A small measuring wheel rests on moving film and checks how far it has run. It hangs on a flat aluminium arm, 8 mm thick, that an operator swings up by hand to thread the film.

I need the hub that lets this arm turn on its fixed steel rod, 12 mm in diameter. The arm has a reamed 20 mm hole for it, and the wheel's axis lies 59 mm from the rod's. Two collars on the rod, one at each end of the hub, can be set anywhere along it.

The whole arm weighs about 0.2 kg. It moves only slightly in use, but it must not tip sideways by more than half a degree, or the wheel runs askew. The room is dry. 150 a year.

Tipping decides the length. The hub needs some play to swing freely under its own weight, and I allow 0.2 mm with a 12.2 mm bore. In an 8 mm arm alone, that play would let the wheel tip by 0.2 / 8, or 1.4 degrees. A 46 mm hub cuts it to 0.25 degrees.

The hub is a plain ring turned from 6061 bar, bored and parted off in one chucking, then anodised. The load is only about 2 N and the movement small, so it runs directly on the rod without a bush.

Its outside is 20.06 mm, which gives a 0.06 mm press fit in the arm and needs no screw. The wall is 3.9 mm. Chamfers of 0.5 mm at both ends start the press fit and keep the edges off the rod. The end faces run against the collars.

CAD program (OpenSCAD, mm):

```openscad
// Wheel hub. It is pressed into the arm, 0.06 tight.

$fn = 96;

ROD_BORE = 12.2;
WHEEL_HUB_L = 46;
WHEEL_HUB_D = 20;

outside = WHEEL_HUB_D + 0.06;
bore = ROD_BORE;
length = WHEEL_HUB_L;

half = length / 2;

// The half section of a piece that is the same at both ends, from one end's points.
function both_ends(end) = concat(
    [for (i = [len(end) - 1 : -1 : 0]) [end[i][0], -end[i][1]]],
    end
);

// A round piece from its half section, as [radius, length along the axis].
module turned(profile) {
    rotate_extrude()
        polygon(profile);
}

turned(both_ends([
    [outside / 2, half - 0.5],
    [outside / 2 - 0.5, half],
    [bore / 2 + 0.5, half],
    [bore / 2, half - 0.5]
]));
```
